This is the core of a prosthetic hand's quick-release wrist; everything in the coupling is built on it. Heights are from the coupling's free end.

- Hand side: a flat face at 18.5 mm, a 16 mm pilot hole up to 1.4 mm deep, and three M3 screws on a 10.2 mm radius that reach 5 mm in.
- Three rings with 28 mm bores are pressed on, stacked from 5.9 to 16.3 mm. The top one is 37.6 mm across.
- A locking race on an M22 x 1 thread lies below them, with its collar up inside the lowest ring. A crown with a 14.85 mm bore turns at 2.6 to 4 mm, kept by an M14 x 0.5 ring nut.
- 2 mm balls on 7 mm springs press down on the crown (six, radius 8.6 mm, face at 4 mm) and on the race (three, radius 12.2 mm, face at 7.8 mm).
- An 11 mm electrical socket runs through the middle. Its 12.6 mm flange has a 3 mm key that must not turn.
- Loads: 500 N thrust, 152 N pull.
- 500 a year.

Crown, race and rings must run true to each other, so I turn both threads, the journal and the hub in one chucking, from 7075-T6 bar. The diameters step up from the free end (14, 14.8, 22, 28 and 37.6 mm), so every piece round it goes on from that side.

The hub is 28.05 mm, which gives the rings 0.05 mm of interference. The 500 N thrust doesn't rely on that: the stack bears on a flange 2.2 mm thick. The 152 N pull goes through the M22 thread. Both threads end in a relief, so that the ring nut can seat on its shoulder and the race can be screwed right up.

The spring holes are blind and drilled from below. The M3 holes come from above and lie between them in angle, so they don't meet. The other end gets a pilot 1.2 mm high with the socket flange's seat sunk in it, and a milled 3 mm slot for the key.

CAD program (CadQuery, mm):

```python
"""Wrist body."""

import math
import cadquery as cq

BASE_Z = 18.5
WRIST_FLANGE, WRIST_HUB, WRIST_THREAD, WRIST_BORE, WRIST_PILOT = 37.6, 28, (14, 0.5), 11, 16
INDEX_RING = (13.2, 16.3)
LOCK_THREAD = (22, 1)
LOCK_RELIEF = 1.1
LOCK_BOSS = 4.1
HUB_END = 7.9
CROWN_JOURNAL = 14.8
DIMPLE_D = 1.6
CLICK_BALL = 2
CLICKS = {"index": (8.6, LOCK_BOSS - 0.1, 6, 15), "lock": (12.2, HUB_END - 0.1, 3, 105)}  # radius, z of the dimpled face, balls, bearing of the first
CLICK_SPRING = (2, 0.4)
CLICK_FITTED = 7
NUT_RING = (0.1, 2.6)
WRIST_RELIEF = 0.9
WRIST_SCREW_R, WRIST_SCREW_PHASE = 10.2, 45  # three M3


def spun(*profile, at=(0, 0, 0)):
    """A round body from its half section (radius, height)."""
    return cq.Workplane("XZ", origin=at).polyline(profile).close().revolve(360, (0, 0, 0), (0, 1, 0))


COARSE = {3: 0.5}

SOCKET_FLANGE, SOCKET_KEY = (12.6, 1), 3  # the key lies in a slot of the wrist body's pilot, and takes the drag of the arm's plug
WRIST_TOP = BASE_Z + 1.2
SOCKET_SEAT = [(SOCKET_FLANGE[0] / 2 + 0.1, WRIST_TOP), (SOCKET_FLANGE[0] / 2 + 0.1, WRIST_TOP - 0.8), (WRIST_BORE / 2, WRIST_TOP - 0.8)]


def wrist_body_profile():
    """(radius, z) of the outside, from the end of the tube up: the ring nut's thread, the crown's journal, the lower race's thread, the hub, the flange, the pilot."""
    thread, journal, lock, hub, flange, ledge = WRIST_THREAD[0] / 2, CROWN_JOURNAL / 2, LOCK_THREAD[0] / 2, WRIST_HUB / 2 + 0.025, WRIST_FLANGE / 2, NUT_RING[1]
    return [(thread - 0.3, 0.3), (thread, 0.6), (thread, ledge - WRIST_RELIEF), (thread - 0.4, ledge - WRIST_RELIEF), (thread - 0.4, ledge), (journal - 0.1, ledge), (journal, ledge + 0.2), (journal, LOCK_BOSS),
            (lock - 0.3, LOCK_BOSS), (lock, LOCK_BOSS + 0.3), (lock, HUB_END - LOCK_RELIEF), (lock - 0.7, HUB_END - LOCK_RELIEF), (lock - 0.7, HUB_END), (hub - 0.2, HUB_END), (hub, HUB_END + 0.3),
            (hub, INDEX_RING[1]), (flange - 0.2, INDEX_RING[1]), (flange, INDEX_RING[1] + 0.2), (flange, BASE_Z), (WRIST_PILOT / 2 - 0.02, BASE_Z), (WRIST_PILOT / 2 - 0.02, WRIST_TOP - 0.3), (WRIST_PILOT / 2 - 0.3, WRIST_TOP)]


CLICK_RISE = CLICK_BALL / math.sqrt(2) - DIMPLE_D / 2  # a seated ball's centre, over the dimpled face
CLICK_FOOT = math.sqrt((CLICK_BALL / 2) ** 2 - (CLICK_SPRING[0] / 2 - CLICK_SPRING[1]) ** 2)  # its spring's end, over that centre


def wrist_screw_hole(d=3, length=6):
    """A tapped hole down from the flange, at bearing 0."""
    r, depth = (d - COARSE[d]) / 2, length + 3 * COARSE[d]
    return spun((0, 0), (d / 2, 0), (d / 2, -length), (r, -length), (r, -depth), (0, -depth - 0.6 * r), at=(WRIST_SCREW_R, 0, BASE_Z))


def click_hole(row):
    """The hole of a sprung ball, up from its face, at bearing 0."""
    r, depth = (CLICK_BALL + 0.1) / 2, CLICK_RISE + CLICK_FOOT + CLICK_FITTED - 0.1
    return spun((0, 0), (r, 0), (r, depth), (0, depth + 0.6 * r), at=(CLICKS[row][0], 0, CLICKS[row][1] + 0.1))


body = spun((WRIST_BORE / 2, 0.3), *wrist_body_profile(), *SOCKET_SEAT)

key_slot = (
    cq.Workplane("XY", origin=(0, 0, SOCKET_SEAT[-1][1]))
    .box(WRIST_PILOT, SOCKET_KEY, WRIST_TOP - SOCKET_SEAT[-1][1], centered=(False, True, False))
)
body = body.cut(key_slot, clean=False)

for k in range(3):
    body = body.cut(wrist_screw_hole().rotate((0, 0, 0), (0, 0, 1), WRIST_SCREW_PHASE + 120 * k), clean=False)

for row, (_, _, count, first) in CLICKS.items():
    for k in range(count):
        body = body.cut(click_hole(row).rotate((0, 0, 0), (0, 0, 1), first + 360 * k / count), clean=False)

result = body
```
